This tray of a freezer box holds 100 cryovials upright, ten by ten, each 12.4 mm in diameter and 48 to 49 mm high with a cap up to 13.5 mm, in places at least 12.7 mm clear, with 10 mm of every vial free to grip. Measured from the tray's underside, the lid's skirt edge lands at 28 mm; the skirt is 1 mm thick, 140 mm square outside and 138 mm inside, narrows upwards by 1° a side, and has one inner corner cut at 45° by 4.4 mm and all inner corners rounded by 1.5 mm. The tray must centre the lid, accept it one way round, grip it with more than the full tray's 4.6 N but under 12 N, carry 30 N from its edge, drain melt water, and bear -80 °C and autoclaving at 121 °C, for 100,000 trays a year.

The caps set the pitch at 13.6 mm, and 12.7 mm cells leave 0.9 mm for each divider's root. Drafted by 0.5° a face, the dividers reach 0.6 mm at 17 mm high, where I stop them. Floor, grid and neck are one injection moulding in polypropylene, which bears the autoclave; the volume pays for the tool.

A neck 137.6 mm square rises 10 mm inside the skirt with 0.2 mm of play a side. Its rim, at 38 mm, leaves 11 mm of the shortest vial free. Its cut corner matches the lid's, and its three square corners refuse the lid any other way round. Eight ribs, 0.38 mm proud and close to the corners, grip the skirt by 0.18 mm; the force needs a test.

Below the shoulder the sides step in by 0.8 mm, which keeps them under 1.4 mm thick and limits sinks. Every cell has a 3 mm drain. The gate sits in a dimple under the middle, so its pip can't rock the tray.

The part in build123d (millimetres):

```python
"""Base."""

from math import copysign, sqrt
from build123d import *

WIDTH = 140  # at the seam, where both pieces are widest
HEIGHT = 52
SEAM = 28  # the base's shoulder, on which the lid stands
CORNER_R = 2.5
BEVEL = 5  # the cut corner at place 1 keys the lid
FOOT_R = 0.5
DRAFT = 1
WALL = 1  # floor, lid top, skirt and the neck's root; leaves a cryobox's 50 inside
INSIDE_R = 0.35
SET_BACK = 0.8  # of the base's sides under the shoulder, which keeps them 1.2 to 1.4 thick and limits sinks
LEDGE, LEDGE_CHAMFER = 1.5, 1  # the band that carries the shoulder
DIMPLE_D, DIMPLE_FLAT, DIMPLE_DEPTH = 4.5, 3, 0.5  # sinks the gate's pip, in the middle of floor and lid
ROWS = 10
PITCH = 13.6
CELL = 12.7  # clear at the floor, 13 at the mouth
DIVIDER = PITCH - CELL  # at its root
CELL_DRAFT = 0.5
CELL_DEPTH = 17  # as high as the drafted dividers stay 0.6 thick
GRID_TOP = WALL + CELL_DEPTH
CELL_R = 0.3  # upright corners and floor corners
SCALLOP_R, SCALLOP_DEPTH = 5, 1  # a dip in each divider's top, whose flanks lead a vial's foot in by 0.8 a side
DRAIN_D = 3
CORE_STEP = 0.03  # the outer cells' cores stand so far inside the wall above them
NECK = 10
PLAY = 0.2  # a side
LEAD = 1.2
NECK_LEAD = 0.3
RIB_PROUD = 0.38  # presses the skirt with 3.3 N: the lid holds 7.5 N at a friction of 0.3, a full base weighs 4.6
RIB_FLAT, RIB_R = 1, 2  # its flat and its round ends
RIB_LAND, RIB_RAMP, RAMP_ANGLE = 5, 3.5, 8
RIB_SPACING = 124  # close to the corners, where skirt and neck are stiff enough to grip


def outline(inset=0, radius=None):
    """The box's plan with its bevelled corner, so far inside the seam."""
    with BuildSketch(mode=Mode.PRIVATE) as plan:
        Rectangle(WIDTH - 2 * inset, WIDTH - 2 * inset)
        chamfer(plan.vertices().sort_by(Axis((0, 0, 0), (-1, 1, 0)))[-1], BEVEL - inset * (2 - sqrt(2)))
        fillet(plan.vertices(), radius or CORNER_R - inset)
    return plan.sketch


def tapered(plan, z, height, angle=DRAFT):
    """A plan at z, drawn up or down by height and narrowing by the draft; a negative draft widens it."""
    with BuildPart(mode=Mode.PRIVATE) as prism:
        with BuildSketch(Plane.XY.offset(z)):
            add(plan)
        extrude(amount=height)
        draft(prism.faces().filter_by(Plane.XY, reverse=True), Plane.XY.offset(z), angle * copysign(1, height))
    return prism.part


def cell():
    """The room for one vial: a tapered well, its drain, and the space over it, which dips into each divider's top."""
    well = tapered(Rectangle(CELL, CELL), WALL, CELL_DEPTH, -CELL_DRAFT)
    with BuildPart() as room:
        add(well)
        fillet(room.edges() - room.edges().group_by(Axis.Z)[-1], CELL_R)
        with BuildSketch():
            Circle(DRAIN_D / 2)
        extrude(amount=WALL)
        with BuildSketch(Plane.XY.offset(GRID_TOP)):
            Rectangle(PITCH, PITCH)
        extrude(amount=HEIGHT - GRID_TOP)
        for plane in (Plane.XZ, Plane.YZ):
            with BuildSketch(plane), Locations((0, GRID_TOP - SCALLOP_DEPTH + SCALLOP_R)):
                Circle(SCALLOP_R)
            extrude(amount=PITCH / 2, both=True)
    return room.part


def friction_rib():
    """A flat rib with round ends that leans with the neck and runs out in a ramp."""
    foot = SlotCenterToCenter(RIB_FLAT, 2 * RIB_R, rotation=90)
    with BuildPart() as rib:
        add(tapered(foot, SEAM, RIB_LAND))
        extrude(rib.faces().sort_by(Axis.Z)[-1], amount=RIB_RAMP, taper=RAMP_ANGLE)
    return rib.part


def gate_dimple():
    """The shallow recess round a gate."""
    return Cone(DIMPLE_D / 2, DIMPLE_FLAT / 2, DIMPLE_DEPTH, align=(Align.CENTER, Align.CENTER, Align.MIN))


outside = WALL + PLAY  # the neck's face and the foot of the inner face, as insets from the seam
inside = (WIDTH - ROWS * PITCH + DIVIDER) / 2 - CORE_STEP
one_cell, rib, dimple = cell(), friction_rib(), gate_dimple()
with BuildPart() as row, GridLocations(PITCH, 0, ROWS, 1):
    add(one_cell)
with BuildPart() as room:
    # inside walls that run straight up to the neck's top, the back of the gate dimple, and the cells
    add(tapered(outline(inside, INSIDE_R), 0, HEIGHT, -CELL_DRAFT))
    add(dimple.moved(Pos(Z=WALL)), mode=Mode.SUBTRACT)
    with GridLocations(0, PITCH, 1, ROWS):
        add(row.part, mode=Mode.INTERSECT)
with BuildPart() as base:
    # shoulder and body
    add(tapered(outline(), SEAM, -LEDGE))
    chamfer(base.edges().group_by(Axis.Z)[0], LEDGE_CHAMFER)
    add(tapered(outline(SET_BACK), SEAM, -SEAM))
    fillet(base.edges().group_by(Axis.Z)[0], FOOT_R)
    # neck with its lead-in
    add(tapered(outline(outside), SEAM, NECK))
    shoulder = base.faces().filter_by(Plane.XY).sort_by(Axis.Z)[1]
    fillet(shoulder.inner_wires()[0].edges(), PLAY)
    rim = base.faces().sort_by(Axis.Z)[-1]
    chamfer(rim.edges(), NECK_LEAD, LEAD, reference=rim)
    # friction ribs
    with PolarLocations(WIDTH / 2 - outside + RIB_PROUD - RIB_R, 4), GridLocations(0, RIB_SPACING, 1, 2):
        add(rib)
    # gate dimple and inside
    add([dimple, room.part], mode=Mode.SUBTRACT)

result = base.part
```
